- The ring carries the bolts of a CF160 vacuum joint. It must turn on its arm during assembly, so that its holes can be lined up with the cover's.
- All depths are from its front face, toward the chamber.
- A sealing insert, welded to the arm, sits inside it: 171.25 mm outside, with its back at 14. The insert has no rim, so this ring must also centre the copper gasket, 171.25 outside.
- Behind the insert the arm is a tube of 152.4 outside. The ring goes on before the insert is welded.
- Cover: 203 across and 22 thick, with twenty M8 x 55 bolts on a 181 circle, 1.6 washers at both ends and 6.8 nuts. The closed faces stand 0.3 apart.
- Each bolt pulls 12.5 kN, 250 kN together.
- Helium must reach the gasket for leak tests.
- Baked at 200 °C, in air on the outside. 75 a year.

Turning on the arm calls for play at two places. A pocket of 171.4 mm leaves 0.15 on the insert's diameter, and a bore of 155 clears the tube by 1.3 a side. The pocket's wall also centres the gasket.

The pocket is 14 deep, so its floor bears on the insert's back and pushes it against the copper. The ring overlaps the insert by (171.25 - 155) / 2 = 8.1 mm all round.

A thickness of 22 leaves 8 mm behind the pocket. The bolts' 250 kN shears that web over π x 171.4 x 8 = 4,300 mm², about 58 MPa. Bending comes on top, to be tested. The same 22 suits the 55 mm bolts: both flanges, gap, washers and nut add up to 54.3.

The ring is turned and drilled in 304L, with twenty 8.4 holes. They pass 0.6 from the pocket, so the pocket cannot grow. Two grooves across the front face admit helium.

The part in CadQuery (millimetres):

```python
"""Rotatable ring."""

import cadquery as cq

# CF160
OUTSIDE, THICK = 203, 22
HOLES, HOLE, CIRCLE = 20, 8.4, 181
RECESS = 171.4
GROOVE_W, GROOVE_DEEP = 3, 0.9
RIM_CHAMFER, EDGE, SMALL_EDGE = 0.8, 0.5, 0.3
INSERT_BACK, RING_BORE = 14, 155  # rotatable flanges

ring = (
    cq.Workplane("XY")
    .circle(OUTSIDE / 2)
    .extrude(THICK)
    .faces("<Z").edges().chamfer(SMALL_EDGE)
    .faces(">Z").edges().chamfer(RIM_CHAMFER)
    .cut(cq.Workplane("XY").circle(RING_BORE / 2).extrude(THICK))
    .cut(cq.Workplane("XY").circle(RECESS / 2).extrude(INSERT_BACK))
    .edges(cq.selectors.RadiusNthSelector(0)).chamfer(EDGE)
)

# The holes straddle the leak-check grooves.
bolt_holes = (
    cq.Workplane("XY")
    .polarArray(CIRCLE / 2, 180 / HOLES, 360, HOLES)
    .circle(HOLE / 2)
    .extrude(THICK)
)

# leak-check grooves
grooves = (
    cq.Workplane("XY")
    .pushPoints([(OUTSIDE / 2, 0), (-OUTSIDE / 2, 0)])
    .slot2D(OUTSIDE - RECESS + 2 * SMALL_EDGE + GROOVE_W, GROOVE_W)
    .extrude(GROOVE_DEEP)
)

result = ring.cut(bolt_holes).cut(grooves)
```
